- One wheel hub for three uses: a toy robot's foot, its eye, and a road wheel in later kits.
- It turns freely on a split pin with a 9.25 mm journal. A 17.5 mm collar stands at one end of the journal and 10.7 mm snap barbs at the other, about 19 mm apart.
- As a foot it takes the pin through its show face; as an eye, through its back.
- As a foot it stands on a ledge inside a soft tyre, whose sleeve is 40.9 mm in bore and 6.5 mm deep. The pin's collar bears 21.5 mm above that ledge.
- Eyes sit side by side, 64 mm apart.
- Load along the axis: 5 N from a child's hand.
- The face should look like an eye without paint.
- 200,000 a year.

The pin must enter from either side, so the boss is the same at both ends. It is 19 mm long and lies 2.5 mm inside a hub 24 mm long. At the face, that recess takes the pin's collar. The bore is 9.5 mm at its middle and opens towards both mouths, since each half of the mould forms half of it.

The body is a cup with a 1.2 mm wall, 41.5 mm across, so the tyre grips it by 0.6 mm. Four outer ribs bite in further. A 46.5 mm flange frames the face and leaves 17.5 mm between two eyes.

Three blind windows, 7 mm deep, draw the eye with shadow alone. Six thin ribs join the boss to a 20 mm ring around it.

PP snaps over the barbs and runs dry on the pin. The mould pulls along the axis and parts under the flange, without slides.

The model, in build123d:

```python
"""Hub. A cup, open at z = 0, with the flange and the spoked face on top. Its boss takes the pin from either end."""

from math import radians, sin, tan
from build123d import *

HOLE = 9.5
DRAFT, CORE_DRAFT = 1, 0.6
HUB_D, HUB_L, HUB_WALL = 41.5, 24, 1.2
FLANGE_D, FLANGE_R = 46.5, 1.2
HUB_RECESS = 2.5  # the flange's thickness, and how far the boss lies back from both ends
BOSS_D, RING_D = 13.5, 20
WINDOW_D, WINDOW_ANGLE = 36, 56
WINDOW_DEPTH = 7
RIB_ANGLE, RIB_W = 42, 1.1  # between boss and ring, to each side of a window
GRIP_W, GRIP_H = 1.8, 0.4  # four ribs that bite into the tyre
LEAD_IN = 0.4
BOSS_L = HUB_L - 2 * HUB_RECESS
SIDES = (-1, 1)
LEAN = tan(radians(CORE_DRAFT))


def sectors(inner, outer, margin=0):
    """The hub's three windows between two radii, each made wider at its sides by margin; the first lies on +x."""
    half = radians(WINDOW_ANGLE / 2)
    apex, far = -margin / sin(half), 2 * outer
    with BuildSketch() as window:
        Circle(outer)
        Circle(inner, mode=Mode.SUBTRACT)
        Polygon((0, apex), (far * tan(half), apex + far), (-far * tan(half), apex + far), align=None, mode=Mode.INTERSECT)
        fillet(window.vertices(), 0.6)
    return [Rot(0, 0, 120 * k - 90) * window.face() for k in range(3)]


r, face = HUB_D / 2, HUB_L - HUB_RECESS
under, floor = face - HUB_WALL, face - WINDOW_DEPTH - HUB_WALL
ring, bore, boss, flange = RING_D / 2 + HUB_WALL, HOLE / 2, BOSS_D / 2, FLANGE_D / 2
mouth, slip = bore + BOSS_L / 2 * LEAN, (face - floor) * LEAN
pockets = sectors(ring - HUB_WALL / 2, r - HUB_WALL / 2, HUB_WALL)
windows = sectors(ring + 0.2, WINDOW_D / 2)
with BuildPart() as part:
    with BuildSketch(Plane.XZ) as section:
        Polygon((r - HUB_WALL, 0), (r - LEAD_IN, 0), (r, LEAD_IN), (r + face * LEAN, face), (flange, face), (flange - 0.05, HUB_L),
                (r - 0.8, HUB_L), (r - 1.4, face), (RING_D / 2 - slip, face), (RING_D / 2, floor), (ring, floor), (ring + slip, under),
                (r - HUB_WALL - face * LEAN, under), align=None)
        fillet([*section.vertices().group_by(Axis.Y)[-1], section.vertices().sort_by_distance((r - 1.4, face, 0))[0]], FLANGE_R)
        Polygon((bore, HUB_L / 2), (mouth, HUB_RECESS + LEAD_IN / 2), (mouth + LEAD_IN / 2, HUB_RECESS), (boss - BOSS_L * LEAN, HUB_RECESS), (boss, face),
                (mouth + LEAD_IN / 2, face), (mouth, face - LEAD_IN / 2), align=None)
    revolve(axis=Axis.Z)
    extrude([Pos(0, 0, under) * pocket for pocket in pockets], amount=-WINDOW_DEPTH, taper=CORE_DRAFT)
    extrude([Pos(0, 0, face) * window for window in windows], amount=-WINDOW_DEPTH, taper=DRAFT, mode=Mode.SUBTRACT)
    with BuildSketch(Plane.XY.offset(face)):
        for side in SIDES:
            with PolarLocations((BOSS_D + RING_D) / 4, 3, side * RIB_ANGLE):
                Rectangle((RING_D - BOSS_D) / 2 + 1, RIB_W)
    extrude(amount=floor - face, taper=CORE_DRAFT)
    with BuildSketch(Plane.XY.offset(face)):
        with PolarLocations(r + face * LEAN + GRIP_H - HUB_WALL / 2, 4):
            RectangleRounded(HUB_WALL, GRIP_W, LEAD_IN)
    extrude(amount=1 - face, taper=CORE_DRAFT)

result = part.part
```
